This body holds a guitar peg's worm gear behind the headstock. Distances run from the post's axis and the wood's back face.

- Wood: 10 mm hole, 13 to 16 mm thick. Depth behind it: 12 mm at most.
- Bushing: M8 x 0.75, entering from the front to 1.8 mm from the back face.
- Post: 4.95 mm journal, shoulder at the back face.
- Wheel: 10.3 mm across, 3.02 to 7.52 mm deep; its 5 mm screw head ends at 9.62 mm. Both enter from behind.
- Worm: axis 7.625 mm sideways, 5.2 mm deep; 6.95 mm across, from 7.6 mm below the post's axis to 6.2 mm above. It enters from below.
- Above it: a 6.5 x 0.8 mm thrust washer, then a 4.4 mm stem. A friction washer sits at 18 mm.
- Cap: 13.06 mm cup, 1.5 mm high, pressed in flush.
- Loads: 100 N along the worm, both ways; 0.45 N m about the post, held by one 2.2 mm wood screw.
- Bright, sweat-proof; 300,000 a year.

One casting can join body, neck, barrel and tab, and at 300,000 a year it pays for its die. I use zinc, polished and chromed, with 1 degree of draft on body and barrel.

The bearings are machined: 5 mm for the post and 7 mm for the worm, each with 0.05 mm of play before plating. The post's floor is 2.9 mm thick, which leaves 0.12 mm of end play before the wheel. The worm's bore is open below and ends in a roof at 7 mm, which takes upward thrust through the washer. The neck's top takes the other direction.

The body is 10.6 mm deep. The wall outside the worm is about 1.1 mm. The thinnest, 0.56 mm, lies between the worm's bore and the cap's 13 mm seat. That seat has a 30 degree lead-in.

The barrel is 9.8 mm at its root and 8.5 mm long, threaded for 7.3 mm. The tab's hole is 12.2 mm from the post, so its screw sees at most 450 / 12.2 = 37 N.

The model, in CadQuery:

```python
"""Housing."""

from math import acos, cos, degrees, radians, sin
import cadquery as cq

WORM_BORE, POST_BORE, PLAY = 7, 5, 0.05
MODULE = 0.5
TEETH = 18
SHIFT = 0.3
WORM_D = WORM_BORE - PLAY
WORM_PITCH_D = WORM_D - 2 * MODULE
CENTRES = (WORM_PITCH_D + MODULE * TEETH) / 2 + SHIFT * MODULE  # held to +/-0.01
BODY_R, BODY_T, BODY_LEFT, BACK_R, EDGE_R = 8, 10.6, 12.3, 4.6, 0.4
DRAFT, CORE_DRAFT = 1, 2
WORM_X, WORM_Y = -CENTRES, -5.2
NECK_FOOT_D, NECK_TOP_D, NECK_TOP, NECK_EDGE_R = 8.7, 7.3, 18, 0.5
PAD_H, PAD_W = 0.25, 12
TAB_REACH, TAB_ANGLE, TAB_R, TAB_ROOT_R, TAB_T, TAB_HOLE = 12.2, 47, 2.8, 6, 2, 2.8
BARREL_D, BARREL_L = 9.8, 8.5  # for the standard 10 mm headstock hole
BUSH_THREAD, BUSH_PITCH, BARREL_THREAD_L = 8, 0.75, 7.3  # M8 x 0.75
BARREL_FLOOR, BARREL_MOUTH_D = 0, 8.2
CHAMBER_D, CHAMBER_FLOOR, BOSS_D, BOSS_FACE = 11.8, -1.8, 7.2, -2.9
NECK_BORE, POCKET_D, ROOF = 4.5, 6.8, 7
CAP_SEAT_D, CAP_MOUTH_D, CAP_LEAD_IN = 13, 13.3, 30  # angle
CAP_H = 1.5
CHAMFER = 0.2
THRUST_T = 0.8
WORM_SHOULDER = ROOF - THRUST_T
TAB_AT = (TAB_REACH * cos(radians(TAB_ANGLE)), -TAB_REACH * sin(radians(TAB_ANGLE)))


def housing_blank():
    """The housing's outside, with the cored gear chamber, tab hole and lead-ins."""
    housing = (
        cq.Workplane("XZ")
        .moveTo(0, BODY_R)
        .lineTo(-BODY_LEFT, BODY_R)
        .lineTo(-BODY_LEFT, -BODY_R)
        .lineTo(0, -BODY_R)
        .threePointArc((BODY_R, 0), (0, BODY_R))
        .close()
        .extrude(BODY_T, taper=DRAFT)
    )
    housing = housing.faces("<Y").edges("<X").fillet(BACK_R)
    housing = housing.faces("<Y").edges("not <X").fillet(EDGE_R)

    # Screw tab
    flare = degrees(acos((TAB_ROOT_R - TAB_R) / TAB_REACH))
    sides = [(cos(radians(a - TAB_ANGLE)), sin(radians(a - TAB_ANGLE))) for a in (-flare, 0, flare)]
    nose = [(TAB_AT[0] + x * TAB_R, TAB_AT[1] + z * TAB_R) for x, z in sides]
    root = [(x * TAB_ROOT_R, z * TAB_ROOT_R) for x, z in sides]
    tab = (
        cq.Workplane("XZ")
        .moveTo(*root[0])
        .lineTo(*nose[0])
        .threePointArc(nose[1], nose[2])
        .lineTo(*root[2])
        .close()
        .extrude(TAB_T, taper=2 * DRAFT)
        .faces("<Y").edges().fillet(EDGE_R)
    )
    tab_hole = (
        cq.Workplane("XZ")
        .center(*TAB_AT)
        .circle(TAB_HOLE / 2)
        .extrude(TAB_T, taper=-2 * CORE_DRAFT)
    )
    tab = tab.cut(tab_hole)
    tab = tab.faces("<Y").edges(cq.selectors.RadiusNthSelector(0)).fillet(CHAMFER)
    housing = housing.union(tab)

    # Low pad under the neck, where the die's parting steps up to the neck's middle
    pad = (
        cq.Workplane("ZX", origin=(0, WORM_Y - CHAMFER, 0))
        .center(BODY_R + PAD_H - 1.5 / 2, -PAD_W / 2)
        .rect(1.5, PAD_W)
        .extrude(CHAMFER - WORM_Y, taper=CORE_DRAFT)
        .faces(">Z").edges("not >Y").fillet(CHAMFER)
    )
    housing = housing.union(pad)

    # Neck
    neck = cq.Solid.makeCone(
        NECK_FOOT_D / 2, NECK_TOP_D / 2, NECK_TOP - ROOF, pnt=cq.Vector(WORM_X, WORM_Y, ROOF)
    )
    housing = housing.union(cq.Workplane(obj=neck).faces(">Z").edges().fillet(NECK_EDGE_R))

    # Barrel
    housing = housing.union(cq.Workplane("ZX").circle(BARREL_D / 2).extrude(BARREL_L, taper=DRAFT))

    # Gear chamber round the post's bearing boss
    chamber = (
        cq.Workplane("ZX", origin=(0, -BODY_T, 0))
        .circle(CHAMBER_D / 2)
        .extrude(BODY_T + CHAMBER_FLOOR, taper=CORE_DRAFT)
        .faces(">Y").edges().fillet(EDGE_R)
    )
    boss = (
        cq.Workplane("XZ", origin=(0, CHAMBER_FLOOR, 0))
        .circle(BOSS_D / 2)
        .extrude(CHAMBER_FLOOR - BOSS_FACE, taper=2 * CORE_DRAFT)
    )
    housing = housing.cut(chamber).union(boss)

    # Lead-ins for the cap and the bushing
    for plane, y, d, angle in (
        ("ZX", -BODY_T, CAP_MOUTH_D, CAP_LEAD_IN),
        ("XZ", BARREL_L, BARREL_MOUTH_D, 45),
    ):
        housing = housing.cut(
            cq.Workplane(plane, origin=(0, y, 0)).circle(d / 2).extrude(1, taper=angle)
        )
    return housing


housing = housing_blank()
cap_seat = cq.Workplane("ZX", origin=(0, -BODY_T, 0)).circle(CAP_SEAT_D / 2).extrude(CAP_H)
post_bore = cq.Workplane("XZ").circle(POST_BORE / 2).extrude(2 * BODY_T, both=True)
housing = housing.cut(cap_seat).cut(post_bore)

# Barrel: thread for the bushing, tap-drill size below it
barrel_end = (0, BARREL_L, 0)
thread = cq.Workplane("XZ", origin=barrel_end).circle(BUSH_THREAD / 2).extrude(BARREL_THREAD_L)
tap_drill = (
    cq.Workplane("XZ", origin=barrel_end)
    .circle((BUSH_THREAD - BUSH_PITCH) / 2)
    .extrude(BARREL_L - BARREL_FLOOR)
)
housing = housing.cut(thread).cut(tap_drill)

# Worm bore from below, with the thrust washer's pocket under its roof
worm_bore = (
    cq.Workplane("XY", origin=(WORM_X, WORM_Y, WORM_SHOULDER + CHAMFER))
    .circle(WORM_BORE / 2)
    .extrude(-2 * BODY_R)
)
pocket = cq.Workplane("XY", origin=(WORM_X, WORM_Y, ROOF)).circle(POCKET_D / 2).extrude(-THRUST_T)
neck_bore = cq.Workplane("XY", origin=(WORM_X, WORM_Y, ROOF)).circle(NECK_BORE / 2).extrude(NECK_TOP)
housing = housing.cut(worm_bore).cut(pocket).cut(neck_bore)

result = housing
```
